Under the cab of a wooden toy truck there should be a step on both sides, as on a 1920s lorry. It fixes to the flat underside of the chassis, which is 80 mm wide. Measured from the cab's rear wall, forward positive, the cab reaches to 90 mm and the front wheels begin at 120 mm. The chassis has two pilot holes at 49 mm, 24 mm either side of the centreline, for 4 mm countersunk wood screws 20 mm long; they want about 14 mm of hold.

The step must show well outside the cab, which is 92 mm wide, yet stay inside the truck's overall width of 176 mm. People will sometimes lift the loaded truck by it: allow 46 N at one tip. Children handle it, so no sharp corners on top. Quantity: 250 trucks a year.

One strip right across the chassis makes both steps. Two separate steps would each hang on one of the two screws on offer and could turn about it; the single strip is held by both.

It is plywood, 66 x 152 x 6 mm, so it stands out 36 mm beyond the chassis on each side and stays 12 mm inside the truck's width at each end. With 46 N at the tip, the strip bends over the chassis edge with 46 x 36 = 1.7 Nm. On a section 66 mm wide and 6 mm thick that is 4.2 MPa, which plywood carries easily. The 6 mm thickness also leaves the 20 mm screws their 14 mm in the chassis.

The corners are rounded to 5 mm and the upper edges to 1.5 mm. The outline is routed from sheet; the two 4.5 mm holes are then drilled and countersunk from below in a jig, so the heads lie flush. It is painted.

CAD program (FreeCAD, mm):

```python
"""Running board. x = 0 is its middle, 49 mm ahead of the cab's rear wall; z = 0 is its underside."""

import FreeCAD as App
import Part
from FreeCAD import Vector

EASE = 1.5  # radius of the eased edges; the others are broken by sanding and drawn sharp
SCREW_HEAD = 8
CLEAR_D = 4.5
BOARD_SCREWS = [(0, -24), (0, 24)]
BOARD_L = 66
BOARD_W = 152
BOARD_T = 6
BOARD_R = 5

board = Part.makeBox(BOARD_L, BOARD_W, BOARD_T, Vector(-BOARD_L / 2, -BOARD_W / 2, 0))

corners = [e for e in board.Edges if abs(e.tangentAt(e.FirstParameter).z) > 0.99]
board = board.makeFillet(BOARD_R, corners)

top_edges = [e for e in board.Edges if all(v.Z > BOARD_T - 0.01 for v in e.Vertexes)]
board = board.makeFillet(EASE, top_edges)

# 90 degree countersinks, open at the underside
for x, y in BOARD_SCREWS:
    board = board.cut(Part.makeCylinder(CLEAR_D / 2, BOARD_T, Vector(x, y, 0)))
    board = board.cut(Part.makeCone(SCREW_HEAD / 2, 0, SCREW_HEAD / 2, Vector(x, y, 0)))

result = board
Part.show(result)
```
